One part holds a ratchet wrist cuff shut and lets a finger open it. Origin: its pin; x toward the cuff's hinge at (69.4, −9.4).
- The pin is 2.8 mm thick, between plates 2.4 mm apart.
- The bow's teeth: roots 61.8 and tips 63.8 mm from the hinge, 2.8° apart, one tip 15° below the hinge's x line. Steep flanks face down, undercut by 0.4°. Opening moves the teeth down, with up to 152 N.
- A 2.2 mm spring pushes with 5 N, at 10.5° from x, at (2.3, −20).
- The case's upper edge is at y = 13.6. A finger needs 5 mm beyond it, and 4 to 15 N to open.
- A key at (−4.1, 4.4) sweeps a 4.3 mm radius and must open it too.
- The case wall is at x = −6.8 beside the pin. Lower down it slopes from (−2.6, −13.3) to (−1, −28.9), which allows 9° of lift.
- 40,000 a year; sweat.

A two-armed lever does it: teeth and spring on the lower arm, the finger on the upper. The upper arm is 20 mm long and stands about 6 mm out of the case. The spring's 5 N, 20 mm below the pin, is felt as about 5.6 N at the finger. The key's bit pushes the same arm, so it needs no feature of its own.

Two teeth share the load, except at the last notch. Their flanks follow the undercut of the bow's teeth. The pull then passes 2 to 4 mm to the seating side of the pin; with radial flanks it would lift the pawl. The price is a stiffer lever while the cuff is pulled: at 152 N, with friction of 0.15, the finger needs 152 × (3 + 0.15 × 25) / 18 + 5.6, or about 63 N. That is four times the 15 N allowed, so the instructions must say to take the pull off the cuff before pressing the lever.

After rounding to 0.3 mm, the teeth engage about 1.3 mm. A notch 1 mm deep keeps the spring in place.

The pawl is blanked from 2 mm C45, which leaves 0.4 mm to run free, and hardened because the teeth rub at every click. It is then plated and baked.

The part in FreeCAD (millimetres):

```python
"""Pawl. Its pin is at (13.6, 9.4) here, not at the origin as in the brief; the axes point the same way."""

import math

import FreeCAD as App
import Part
from FreeCAD import Vector

PAWL_T = 2
PIVOT = Vector(83, 0, 0)
FINE_R = 0.3
PAWL_PIN = Vector(13.6, 9.4, 0)
PIN_D = 2.8
RUNNING_PLAY = 0.25
ROOT_R = 61.8
TIP_R = 63.8
TOOTH_PITCH = 2.8
TOOTH_ROUND = 0.3
HOOK = 0.4  # undercut of the steep flank, so that a pull seats the pawl
LEVER_L, LEVER_W, LEVER_ANGLE = 20, 3.4, 83
HUB_R, TAIL_L, TAIL_ANGLE = 4, 28, -75
PAWL_LIFT = 9
PAWL_TOOTH, PAWL_TEETH, TOOTH_PLAY, RELIEF = -15, 2, 0.1, 0.5
SPRING_L = 14.5
SPRING_AT = 20
NOTCH = 1
NOTCH_W = 3.4


def polar(radius, angle):
    return Vector(radius * math.cos(math.radians(angle)), radius * math.sin(math.radians(angle)), 0)


def on_bow(radius, angle):
    return PIVOT + polar(radius, 180 - angle)


def on_pawl(along, left, arm=TAIL_ANGLE):
    return PAWL_PIN + polar(along, arm) + polar(left, arm + 90)


def near(body, *points):
    """The upright edge nearest to each point."""
    edges = [e for e in body.Edges if e.BoundBox.ZLength > PAWL_T / 2]
    return [min(edges, key=lambda e: (e.CenterOfMass - point).Length) for point in points]


def ratchet(first, count, play=0):
    """Root and tip of each tooth: a steep flank, then a ramp to the next root."""
    angles = [first + k * TOOTH_PITCH - play for k in range(count + 1)]
    return [point for a in angles for point in (on_bow(ROOT_R + play, a + HOOK), on_bow(TIP_R + play, a))][:-1]


SPRING_ANGLE = TAIL_ANGLE + 90 - PAWL_LIFT / 2
SPRING_TIP = on_pawl(SPRING_AT, NOTCH - HUB_R)
SPRING_FOOT = SPRING_TIP - polar(SPRING_L, SPRING_ANGLE)
SPRING_PLACE = App.Placement(SPRING_FOOT, App.Rotation(Vector(0, 0, 1), SPRING_ANGLE))
LEVER_PLACE = App.Placement(PAWL_PIN, App.Rotation(Vector(0, 0, 1), LEVER_ANGLE))

teeth = ratchet(PAWL_TOOTH - TOOTH_PITCH, PAWL_TEETH, TOOTH_PLAY)[2:]
lead_in = on_bow(TIP_R + RELIEF, PAWL_TOOTH - TOOTH_PITCH)
throat = on_bow(TIP_R + RELIEF, PAWL_TOOTH + (PAWL_TEETH - 1) * TOOTH_PITCH - TOOTH_PLAY - HOOK / 4)

outline = [on_pawl(0, HUB_R), on_pawl(0, -HUB_R), on_pawl(TAIL_L, -HUB_R), lead_in, *teeth, throat]
tail = Part.Face(Part.makePolygon(outline + outline[:1])).extrude(Vector(0, 0, PAWL_T))
tail = tail.makeFillet(TOOTH_ROUND, near(tail, *teeth, throat))

side = LEVER_W / 2
end = LEVER_L - side
bar = Part.Wire(
    [
        Part.LineSegment(Vector(0, side, 0), Vector(0, -side, 0)).toShape(),
        Part.LineSegment(Vector(0, -side, 0), Vector(end, -side, 0)).toShape(),
        Part.Arc(Vector(end, -side, 0), Vector(LEVER_L, 0, 0), Vector(end, side, 0)).toShape(),
        Part.LineSegment(Vector(end, side, 0), Vector(0, side, 0)).toShape(),
    ]
)
lever = Part.makeCylinder(HUB_R, PAWL_T).fuse(Part.Face(bar).extrude(Vector(0, 0, PAWL_T))).removeSplitter()
lever.Placement = LEVER_PLACE
pin_hole = Part.makeCylinder((PIN_D + RUNNING_PLAY) / 2, PAWL_T, PAWL_PIN)
notch = Part.makeBox(SPRING_L, NOTCH_W, PAWL_T, Vector(0, -NOTCH_W / 2, 0))
notch.Placement = SPRING_PLACE

pawl = tail.fuse(lever).removeSplitter().cut(pin_hole).cut(notch).removeSplitter()
pawl = pawl.makeFillet(
    FINE_R,
    near(
        pawl,
        # lever to hub
        on_pawl(HUB_R, LEVER_W / 2, LEVER_ANGLE),
        on_pawl(HUB_R, -LEVER_W / 2, LEVER_ANGLE),
        # mouth and floor of the spring notch
        on_pawl(SPRING_AT - NOTCH_W / 2, -HUB_R),
        on_pawl(SPRING_AT + NOTCH_W / 2, -HUB_R),
        SPRING_TIP + polar(NOTCH_W / 2, SPRING_ANGLE + 90),
        SPRING_TIP - polar(NOTCH_W / 2, SPRING_ANGLE + 90),
        # end of the tail
        on_pawl(TAIL_L, -HUB_R),
        lead_in,
    ),
)

result = pawl
Part.show(result)
```
